Scanning and cutting heads of up to 15 kg hang on the end of a climbing robot, with their centre of gravity up to 100 mm from the mounting face. They fit four M8 on a 100 mm square, a 31.5 mm centring bore, and two 6 mm dowels 100 mm apart on a centre line, and they need a flat face. The robot offers the end of an arm, 100 mm wide and 20 thick. On its middle line, 25 mm from the tool's axis, it has two M8 threads 48 mm apart and two 6 mm dowels 80 mm apart. Design the adapter between them, two a year.

Two screw patterns meet here on offset axes, and the tool covers both. The arm's screws must therefore vanish below the face. An M8 cap head is 8 mm high, so its counterbore is 8.5 deep, and a 15 mm plate leaves 6.5 mm under the head. The same 15 mm gives the tool's M8 screws nearly two diameters of thread.

The plate is 130 mm square, which leaves 15 mm outside the tool's screws. The counterbores stay 11 mm clear of the centring bore.

The arm is only 20 mm thick, so a heavy tool tries to pry the plate off over 10 mm. At worst, 147 N × 115 mm = 17 N m, which pulls each of the two screws with 0.8 kN, well below an M8's preload. Dowels fix the position on both patterns. The plate is milled from aluminium, with both sets of holes bored in one clamping so that tool and arm stay in line.

CAD program (CadQuery, mm):

```python
"""Tool plate. The tool's axis is z and its face z = 0; the arm's end meets the back, z = 15, with its middle line at x = 25."""

import cadquery as cq

CLEAR = {3: 3.4, 4: 4.5, 5: 5.5, 6: 6.6, 8: 9, 10: 11, 12: 13.5, 16: 16.2, 20: 20.5}
COUNTERBORE = {5: (9.5, 5), 8: (15, 8.5)}  # for ISO 4762: diameter, depth
DOWEL = 6

TOOL_PLATE_T = 15
TOOL_PILOT = 31.5
TOOL_ARM_OFFSET = 25
TOOL_PLATE_BOLTS_V, TOOL_PLATE_DOWELS_V = (-24, 24), (-40, 40)

# The tool face, seen from outside: holes run from it towards +z.
tool_face = cq.Plane(origin=(0, 0, 0), xDir=(1, 0, 0), normal=(0, 0, -1))

plate = (
    cq.Workplane(tool_face)
    .rect(130, 130)
    .extrude(-TOOL_PLATE_T)
    .edges("|Z")
    .fillet(10)
    # tool face, z = 0: four M8 on a 100 square, two 6 mm dowels and a centring bore
    .rarray(100, 100, 2, 2)
    .hole(8)
    .pushPoints([(0, 0)])
    .hole(TOOL_PILOT)
    .pushPoints([(0, -50), (0, 50)] + [(TOOL_ARM_OFFSET, y) for y in TOOL_PLATE_DOWELS_V])
    .hole(DOWEL)
    .pushPoints([(TOOL_ARM_OFFSET, y) for y in TOOL_PLATE_BOLTS_V])
    .cboreHole(CLEAR[8], *COUNTERBORE[8])
)

result = plate
```
